Between a planetary reducer and its housing sits a sleeve that a fitter turns to set the play of a gear mesh, moving the reducer's axis by up to 0.2 mm toward or away from the next gear. Depths run down from the housing's face, on which the reducer's flange lies. The housing's bore is 70 mm and 12 mm deep, centred 0.2 mm to one side of the line through the gears; the reducer's pilot is 60 mm and 12 mm long. A screwdriver reaches in through a window 20 mm wide and 5 mm deep, and an M5 set screw bears on the sleeve 6.5 mm down. Grease below must not pass inside or outside; 2 mm O-ring cord is used. The mesh pushes with up to 9 kN. One per robot, 300 a year.

The bore is offset 0.2 mm from the outside. Since the housing's bore is offset sideways by the same amount, the reducer starts on its nominal centre, and turning the sleeve either way opens or closes the mesh. At a 20° pressure angle 0.2 mm changes the play by 0.15 mm.

I turn it from hollow S355 bar and finish the 60 mm bore off centre on the mill. The wall is about 5 mm. The outside is 69.96 mm, so it turns by hand in its seat. It is 12 mm high, which would leave no end play in a 12 mm bore: a sleeve turned slightly long would hold the reducer's flange off the housing. The reducer's pilot, also 12 mm long, would do the same, since the opening in the bore's floor is only 54 mm wide. So I ask the housing's designer to take the bore down to 12.1 mm, which frees both, and the sleeve stays 12 mm high; the O-rings take up its 0.1 mm. In the model, `seat()` gives the housing's bore at that depth.

Twenty-two notches, 3.7 mm wide at the mouth, stand 10 mm apart round the top edge, so the 20 mm window always shows a whole one. They are 4 mm deep and end where the set screw's contact begins.

Two 2.75 mm chamfers hold the O-rings: one at the lower outside corner, one at the mouth of the bore under the reducer's flange.

The model, in build123d:

```python
"""Axis 6 eccentric."""

import math
from typing import NamedTuple
from build123d import *

HERE = Location()
RIGHT = Rot(90, 0, 0)
AHEAD = Rot(0, 90, 0)
ON_FACE = (Align.CENTER, Align.CENTER, Align.MIN)
PITCH = {3: 0.5, 4: 0.7, 5: 0.8, 6: 1, 8: 1.25, 10: 1.5, 12: 1.75, 16: 2}
TAP_DRILL = {3: 2.5, 4: 3.3, 5: 4.2, 6: 5, 8: 6.8, 10: 8.5, 12: 10.2, 16: 14}
SLIP = 0.04
LEAD_IN = 0.5
CORNER_GLAND = 2.75


class Drill(NamedTuple):
    """A hole down the -z of at. kind: plain, flat (a counterbore), ream or tap."""
    at: Location
    d: float
    depth: float
    kind: str = "plain"
    size: float = 0  # of the thread
    length: float = 0  # of the thread or the reamed part
    pitch: float = 0


class Seat(NamedTuple):
    """A milled round: its floor lies at at, and it is open along +z. kind: face, room, fit, groove, or pilot where the island fits."""
    at: Location
    d: float
    depth: float
    kind: str = "room"
    island: float = 0
    mouth: float = LEAD_IN  # the chamfer of a fit


def tap(at, size, length, through=False, pitch=None):
    core = size - pitch if pitch else TAP_DRILL[size]
    pitch = pitch or PITCH[size]
    length = math.ceil(length + 2 * pitch) if through else length
    return Drill(at, core, math.ceil(length + 2 * pitch), "tap", size, length, pitch)


def circle_of(frame, d, angles, start=0):
    """Places on a bolt circle: a count, or a list of angles."""
    angles = [start + 360 * k / angles for k in range(angles)] if isinstance(angles, int) else angles
    return [frame * Rot(0, 0, a) * Pos(d / 2, 0, 0) for a in angles]


def polar(r, angle):
    return r * math.cos(math.radians(angle)), r * math.sin(math.radians(angle))


def up(z):
    return Pos(0, 0, z)


def chamfered(points, edge=LEAD_IN):
    out = []
    for a, b, c in zip(points[-1:] + points[:-1], points, points[1:] + points[:1]):
        la, lc = math.dist(a, b), math.dist(b, c)
        turn = ((b[0] - a[0]) * (c[1] - b[1]) - (b[1] - a[1]) * (c[0] - b[0])) / (la * lc)
        if edge and b[0] > 0 and turn > 0.99 and min(la, lc) > 1.5 * edge:
            out += [tuple(b[i] + (p[i] - b[i]) * edge / run for i in (0, 1)) for p, run in ((a, la), (c, lc))]
        else:
            out.append(b)
    return out


class Servo(NamedTuple):
    """A servo motor: the flange face is z = 0 and the shaft points to +z."""
    square: int
    length: int
    flange: int
    pilot: float
    circle: int
    screw: int
    shaft: int
    tip: int
    end_screw: int
    socket: int
    rear: bool = False  # the sockets stand on the encoder's end, not on the brake's side
    ribs: int = 0  # round the stator


class Planetary(NamedTuple):
    """A planetary reducer: the mounting face is z = 0 and the output points to +z."""
    motor: Servo
    body: int
    length: int
    flange: int
    circle: int
    screw: int
    pilot: int
    nose: int
    shaft: int
    tip: int
    end_screw: int


class Eccentric(NamedTuple):
    """The sleeve round a reducer's pilot: it lies flush at at, in a wall of radius rim, and the window and the set screw reach it at those angles."""
    at: Location
    head: Planetary
    rim: int
    window_angle: int
    lock_angle: int

    @property
    def d(self):
        return self.head.pilot + 2 * ECCENTRIC_WALL

    def seat(self):
        """The housing's bore."""
        deep = self.head.nose + ECCENTRIC_PLAY
        return Seat(self.at * up(-deep), self.d, deep, "fit")

    def window(self):
        """The ends of its floor."""
        return [self.at * Pos(*polar(r, self.window_angle), -ECCENTRIC_WINDOW[1]) for r in (self.d / 2 - 2, self.rim + 2)]

    def lock(self, r):
        return self.at * Rot(0, 0, self.lock_angle) * Pos(r, 0, -LOCK_SCREW_DOWN) * AHEAD

    def lock_hole(self):
        return tap(self.lock(self.rim + 0.5), LOCK_SCREW[0], self.rim - self.d / 2, True)


class Spur(NamedTuple):
    module: float
    teeth: int
    z0: float
    z1: float
    backlash: float = 0.12  # off each tooth

    @property
    def tip(self):
        return self.module * (self.teeth + 2)


def centres(a, b):
    return a.module * (a.teeth + b.teeth) / 2


SPIN_MOTOR = Servo(80, 96, 8, 70, 90, 6, 19, 28, 6, 13)
GEARHEAD_6 = Planetary(SPIN_MOTOR, 80, 50, 102, 92, 5, 60, 12, 21, 35, 8)
FINE_BACKLASH = 0.01  # the flanks of these spur gears are ground after hardening
ECCENTRIC, ECCENTRIC_WALL, ECCENTRIC_NOTCH, NOTCH_PITCH, ECCENTRIC_WINDOW = 0.2, 5, 4, 10, (20, 5)
ECCENTRIC_PLAY = 0.1  # under the sleeve and the reducer's pilot, so that the flange lies on the housing
LOCK_SCREW, LOCK_SCREW_DOWN = (5, PITCH[5], 16), 6.5
OFF_CENTRE = Pos(-ECCENTRIC, 0, 0)
DRIVE_6_Z = 106
MOTOR_6_ANGLE = 75
WHEEL_6, IDLER, PINION_6 = Spur(2, 62, 70, 88, FINE_BACKLASH), Spur(2, 32, 70, 88, FINE_BACKLASH), Spur(2, 22, 17, 36, FINE_BACKLASH)
GEAR_ARM = Rot(0, 0, MOTOR_6_ANGLE)
IDLER_OUT = centres(WHEEL_6, IDLER)
MOTOR_6_OUT = IDLER_OUT + centres(IDLER, PINION_6)
GEAR_ARM_OUTLINE = [((0, 0), 62), ((MOTOR_6_OUT, 0), 53)]
ECCENTRIC_6 = Eccentric(GEAR_ARM * Pos(MOTOR_6_OUT, 0, DRIVE_6_Z) * Rot(0, 0, 90) * OFF_CENTRE, GEARHEAD_6, GEAR_ARM_OUTLINE[1][1], -90, -20)


def outline(points, radius=0):
    """A sketch of a polygon. A third number on a point, or radius for all, rounds the corner."""
    with BuildSketch() as sketch:
        with BuildLine():
            Polyline(*[p[:2] for p in points], close=True)
        make_face()
        for p in points:
            if r := p[2] if len(p) > 2 else radius:
                fillet(sketch.vertices().sort_by_distance(p[:2])[0], r)
    return sketch.sketch


def turned(points, at=HERE, mode=Mode.ADD):
    """Revolves the half section (r, z) about the z of at."""
    revolve(at * RIGHT * outline(points), Axis(at.position, at.z_axis.direction), mode=mode)


def rod(at, d, z0, z1, mode=Mode.ADD):
    with Locations(at * up(z0)):
        Cylinder(d / 2, z1 - z0, align=ON_FACE, mode=mode)


def cutter(points, at):
    return at * Solid.revolve(Face(Wire.make_polygon([(r, 0, z) for r, z in points])), 360, Axis.Z)


def mill(seats):
    """Cuts faces and seats; one that a part fits into has a lead-in."""
    for s in seats:
        r, inner = s.d / 2, s.island / 2
        mouth = [(r, s.depth - s.mouth), (r + s.mouth, s.depth)] if s.kind == "fit" else [(r, s.depth)]
        add(cutter([(inner, 0), (r, 0), *mouth, (inner, s.depth)], s.at), mode=Mode.SUBTRACT)


def eccentric_features(sleeve):
    """The turned half section of a reducer's sleeve, chamfered below for an O-ring; its bore; and the places of its notches."""
    head, r, inner = sleeve.head, (sleeve.d - SLIP) / 2, sleeve.head.pilot / 2 - 1
    return (chamfered([(inner, -head.nose), (r - CORNER_GLAND, -head.nose), (r, CORNER_GLAND - head.nose), (r, 0), (inner, 0)]),
            Seat(Pos(ECCENTRIC, 0, -head.nose - 0.5), head.pilot, head.nose + 0.5, "fit", head.pilot - 30, CORNER_GLAND), circle_of(up(-ECCENTRIC_NOTCH), sleeve.d + 1.5, round(math.pi * sleeve.d / NOTCH_PITCH)))


sleeve = ECCENTRIC_6

blank, bore, notches = eccentric_features(sleeve)
with BuildPart() as part:
    turned(blank)
    mill([bore])
    for at in notches:
        rod(at, ECCENTRIC_NOTCH, 0, ECCENTRIC_NOTCH, Mode.SUBTRACT)

result = part.part
```
